A hose of 6.5 x 3.5 mm has to plug into a tabletop air unit by hand, hold under 130 kPa and vacuum, and come out at less than 30 N when someone snags it. The socket's mouth is the datum. Its bore narrows from 7.2 mm to 6.9 mm, has a short lead-in, and is free for 9 mm before side ports begin. The unit's 2 mm wall surrounds it, with its outer face 0.4 mm behind the mouth. On each side of the bore the wall has a window, 2.25 mm wide and 4.25 mm high, centred 7.64 mm from the axis. The plug is used daily by people with one good hand. 20,000 a year.

Daily plugging with one hand asks for a snap that needs no twist and survives repeated bending, so the plug is moulded in acetal.

The nose is 6.8 mm across and 8 mm long, with two grooves of 4.7 mm for O-rings of 1.5 mm cord. In the tapered bore they are squeezed 17 to 20%. Two rings also steady the plug against a sideways pull.

Two arms, 1.5 mm thick and 4 mm wide, start on the grip and run about 10 mm to the inside of the wall, where 0.5 mm barbs catch. They bend 0.44 mm in the window, a strain of about 1%. The barbs slope 25° going in and 50° coming out, so the plug goes in easily and still lets go: an estimated 8 N and 19 N, to be tested. Air pushes with only 0.13 x 41 = 5 N.

The 10 mm grip has three grooves for the fingers. The hose sits on a 7 mm barb with a 4.8 mm lip.

CAD program (CadQuery, mm):

```python
"""Hose plug."""

import math
import cadquery as cq

BARB_D, BARB_LIP, BARB_L, AIRWAY = 4.4, 0.2, 7, 2.5
TUB_H = 46
TUB_LEAN = 2.4
TUB_W, WALL = 76, 2
FOOT_H = 1.5
RIM_Z, FLOOR_Z = FOOT_H + TUB_H, FOOT_H + WALL
PAD_T = 1
AIR_Y, SOLENOID = 26.3, (22, 12, 13, 7)  # length, width, height, length of its head
AIR_Z = FLOOR_Z + PAD_T + SOLENOID[2] / 2
AIR_SOCKET_D = 11.5
AIR_BORE = 7.2
GRIP_D, GRIP_L, PLUG_NOSE_L = 10, 11, 8
ARM_Y, ARM_T, ARM_W, ARM_ROOT, ARM_BARB = 7.2, 1.5, 4, 7.5, 0.5  # inner face, thickness, width, root from the plug's shoulder, barb


def barb_outline(start, length=BARB_L, d=BARB_D, lip=BARB_LIP, sign=1):
    """Half section of a hose barb along X, from its root to its nose."""
    return [(start + sign * x, r) for x, r in ((0, d / 2), (length - 3.4, d / 2), (length - 3, d / 2 + lip), (length, d / 2 - 0.25))]


def lean(z):
    """How far the tub's wall stands in from the rim at a height."""
    return (RIM_Z - z) * math.tan(math.radians(TUB_LEAN))


def wall_y(z):
    return TUB_W / 2 - lean(z)


SOCKET_MOUTH = wall_y(AIR_Z) - AIR_Y + 0.4
SOCKET_SHOULDER = wall_y(AIR_Z - AIR_SOCKET_D / 2) - WALL - AIR_Y
GROOVES, GROOVE_W, GROOVE_D = (-5.3, -2.3), 2, 4.7


def hose_plug_outline():
    nose, grip = AIR_BORE / 2 - 0.2, GRIP_D / 2
    grooves = [(x + s * GROOVE_W / 2, r) for x in GROOVES for s, r in ((-1, nose), (-1, GROOVE_D / 2), (1, GROOVE_D / 2), (1, nose))]
    ribs = [p for x in (1, 4, 7) for p in ((x + 1, grip), (x + 1.2, grip - 1.3), (x + 2.4, grip - 1.3), (x + 2.6, grip))]
    return [(-PLUG_NOSE_L, nose - 0.5), (0.6 - PLUG_NOSE_L, nose), *grooves, (0, nose), (0, grip), *ribs, (GRIP_L, grip), *barb_outline(GRIP_L)]


def make_hose_plug():
    """Along X; its shoulder is at 0."""
    catch, out = SOCKET_SHOULDER - SOCKET_MOUTH, ARM_Y + ARM_T
    hold, lead_in = (ARM_BARB / math.tan(math.radians(a)) for a in (50, 25))
    arm = [(ARM_ROOT, GRIP_D / 2 - 2), (ARM_ROOT, ARM_Y), (catch - hold - 3 * lead_in, ARM_Y), (catch - hold - 3 * lead_in, out - 1.5 * ARM_BARB),
           (catch - hold - lead_in / 2, out + ARM_BARB), (catch - hold, out + ARM_BARB), (catch, out),
           (ARM_ROOT - 1, out), (ARM_ROOT, out + ARM_BARB), (ARM_ROOT + 2, out + ARM_BARB), (ARM_ROOT + 2, GRIP_D / 2 - 2)]
    airway = [(GRIP_L + BARB_L, AIRWAY / 2 - 0.05), (GRIP_L / 2, AIRWAY / 2 - 0.17), (-PLUG_NOSE_L, AIRWAY / 2 - 0.05)]
    plug = (
        cq.Workplane("XY")
        .polyline(hose_plug_outline() + airway)
        .close()
        .revolve(360, (0, 0, 0), (1, 0, 0))
    )
    arms = (
        cq.Workplane("XY")
        .polyline(arm)
        .close()
        .extrude(ARM_W / 2, both=True)
        .edges(cq.selectors.NearestToPointSelector((ARM_ROOT, ARM_Y, 0)))
        .fillet(0.6)
    )
    return plug.union(arms).union(arms.mirror("XZ"))


result = make_hose_plug()
```
